This is the middle frame of a 60 mm square servo motor. It holds the stator, joins two end covers and leads heat away. Datum: front end face and shaft axis; z to the rear, y up.

- Length 80.5 mm, inside the 60 mm square.
- Steel stator, 55.09 diameter, 52 long: enters from the rear, stops at z 15.5, stays tight at 120 °C. Peak torque 5.7 N m.
- Cover spigots: 54 bore in front, 55 at the rear, 4 long.
- M3 cover screws at (16.5, 26.5), repeated every 90°, both ends; at the rear also from (-16.5, 26.5).
- M5 bolt heads, 8.5 across, pass along the corners on a 70 mm circle.
- On top, under a sealed cap 30 wide: M2 screws at x ±12.5, z 62; lead slot 15.6 x 5.6 at z 73.5; M3 earth screw at x -9.6, z 69.7; 2 mm stator pin at 75°, z 65.5, tip at radius 26.6.
- Water spray outside.
- 20,000 a year.

The section is the same from end to end, so I extrude it in 6063-T6, which conducts heat well, and machine only the ends, bore, holes and slot.

The bore is 55 mm and steps down to 54 at z 15.5. That 0.5 mm ledge stops the stator. The fit starts 0.09 mm tight; 100 K of heating takes 55 x 11.5e-6 x 100 = 0.063 mm, so at nominal size it still grips, by 0.027 mm. Bore and stator together may therefore stray no more than 0.02 mm to the loose side; an H7 bore, up to 0.03 mm over, is too wide.

The wall is 2.5 mm at the flats. Each corner has a groove of 4.5 mm radius, centred on the mounting bolt, which clears the M5 head by about 0.2 mm. The metal beside the grooves carries the M3 threads, 10 mm deep, with about 2 mm left to the flat.

The M2 holes stop blind at 4.25 mm, which leaves some 0.8 mm to the bore, so no water passes. The earth thread may break through, since it lies under the sealed cap. Paint covers the outside; under the earth lug a serrated washer cuts through it to bare metal.

The part in build123d (millimetres):

```python
"""Housing. z = 0 is its front end face. STACK_Z, DOWEL_Z, CAP_Z, LEAD_SLOT_Z and the z in EARTH_X_Z
count from the motor's mounting face, FLANGE_T ahead of it."""

from math import cos, radians, sin
from build123d import *

FRAME = 60
FLANGE_T = 7.5
HOUSING_L = 80.5
FLAT_HALF, GROOVE_AT, GROOVE_R, BEVEL, BODY_EDGE_R = 18, 20.3, 4.5, 2, 1  # flats and corner grooves of the body
SCREW_NEAR, SCREW_FAR = 16.5, 26.5  # body screws stand like a pinwheel, one beside each corner
TAP_DRILL = {2: 1.6, 2.5: 2.05, 3: 2.5, 4: 3.3}
BORE, FRONT_BORE = 55, 54  # the stator stops on the step between them
DOWEL = (2, 4)
DOWEL_PRESS = 0.02
DOWEL_Z = 73
DOWEL_TIP = 26.6
BODY_TAP = 10
BODY_DRILL = 12
TEETH = 12
STACK_Z = 23
EARTH_X_Z = (9.6, 77.2)
CAP_Z = 73
CAP_SCREW_X = 12.5
CAP_SCREW_Y = -3.5
CAP_THREAD = (3.6, 4.25)
LEAD_SLOT, LEAD_SLOT_Z = (15.6, 5.6), 81
BASE = (Align.CENTER, Align.CENTER, Align.MIN)


def polar(r, angle):
    return r * cos(radians(angle)), r * sin(radians(angle))


def turn(point, angle):
    x, y = point
    return x * cos(radians(angle)) - y * sin(radians(angle)), x * sin(radians(angle)) + y * cos(radians(angle))


def outline(points, plane=Plane.XY, radius=0):
    area = sum(a[0] * b[1] - b[0] * a[1] for a, b in zip(points, [*points[1:], points[0]]))
    with BuildSketch(plane) as sketch:
        Polygon(*(points if area > 0 else points[::-1]), align=None)
        if radius:
            fillet(sketch.vertices(), radius)
    return sketch.sketch


def half_section(points):
    """(radius, z) points, to be revolved about Z."""
    return outline(points, Plane.XZ)


def tapped(d, depth, drilled=0, flat=False):
    """A tapped hole down from z = 0; a blind one goes on at the tap drill's size, to a point or a flat floor."""
    r = TAP_DRILL[d] / 2
    tip = [(r, -depth), (r, -drilled), (0, -drilled - (0 if flat else 0.6 * r))] if drilled else [(0, -depth)]
    with BuildPart() as hole:
        revolve(half_section([(0, 0), (d / 2, 0), (d / 2, -depth), *tip]), Axis.Z)
    return hole.part


QUARTERS = (0, 90, 180, 270)
TIE_SCREWS = [turn((SCREW_NEAR, SCREW_FAR), a) for a in QUARTERS]
COVER_SCREWS = [turn((-SCREW_NEAR, SCREW_FAR), a) for a in QUARTERS]
TOOTH_ANGLES = [360 / TEETH * (k + 0.5) for k in range(TEETH)]
DOWEL_ANGLE = TOOTH_ANGLES[2]  # the tooth that lies under the power cap


def body_section(plane=Plane.XY, inset=0):
    """The motor's section: four flats, and a groove along each corner for the mounting bolt."""
    flat, groove, end = FRAME / 2 - inset, GROOVE_AT - inset, FLAT_HALF - inset / 2
    corner = [(flat, end), (flat - BEVEL, groove), (groove, groove), (groove, flat - BEVEL), (end, flat)]
    with BuildSketch(plane) as sketch:
        Polygon(*[turn(p, a) for a in QUARTERS for p in corner], align=None)
        fillet(sketch.vertices().sort_by_distance((0, 0))[:4], GROOVE_R)
        fillet([v for v in sketch.vertices() if max(abs(v.X), abs(v.Y)) > flat - BEVEL - 0.01], BODY_EDGE_R)
    return sketch.sketch


def radial(r, z, angle):
    """At a radius and an angle, with z pointing outward."""
    return Pos(*polar(r, angle), z) * Rot(0, 0, angle) * Rot(0, 90, 0)


r, front, step = BORE / 2, FRONT_BORE / 2, STACK_Z - FLANGE_T
with BuildPart() as part:
    extrude(body_section(), HOUSING_L)
    revolve(half_section([(0, 0), (front + 0.5, 0), (front, 0.5), (front, step), (r, step),
                          (r, HOUSING_L - 0.5), (r + 0.5, HOUSING_L), (0, HOUSING_L)]), Axis.Z, mode=Mode.SUBTRACT)
    with Locations(*[Pos(x, y, 0) * Rot(180, 0, 0) for x, y in TIE_SCREWS], *[Pos(x, y, HOUSING_L) for x, y in TIE_SCREWS + COVER_SCREWS]):
        add(tapped(3, BODY_TAP, BODY_DRILL), mode=Mode.SUBTRACT)
    # way for the power lead, and the cap's screws
    with BuildSketch(Plane.XZ.offset(-FRAME / 2)):
        with Locations((0, LEAD_SLOT_Z - FLANGE_T)):
            SlotOverall(*LEAD_SLOT)
    extrude(amount=5, mode=Mode.SUBTRACT)
    with Locations(*[Pos(x, FRAME / 2, CAP_Z + CAP_SCREW_Y - FLANGE_T) * Rot(-90, 0, 0) for x in (-CAP_SCREW_X, CAP_SCREW_X)]):
        add(tapped(2, *CAP_THREAD, flat=True), mode=Mode.SUBTRACT)
    # under the cap: the earth screw's thread and the dowel's hole
    with Locations(Pos(-EARTH_X_Z[0], FRAME / 2, EARTH_X_Z[1] - FLANGE_T) * Rot(-90, 0, 0)):
        add(tapped(3, 6), mode=Mode.SUBTRACT)
    with Locations(radial(DOWEL_TIP, DOWEL_Z - FLANGE_T, DOWEL_ANGLE)):
        Cylinder((DOWEL[0] - DOWEL_PRESS) / 2, 6, align=BASE, mode=Mode.SUBTRACT)

result = part.part
```
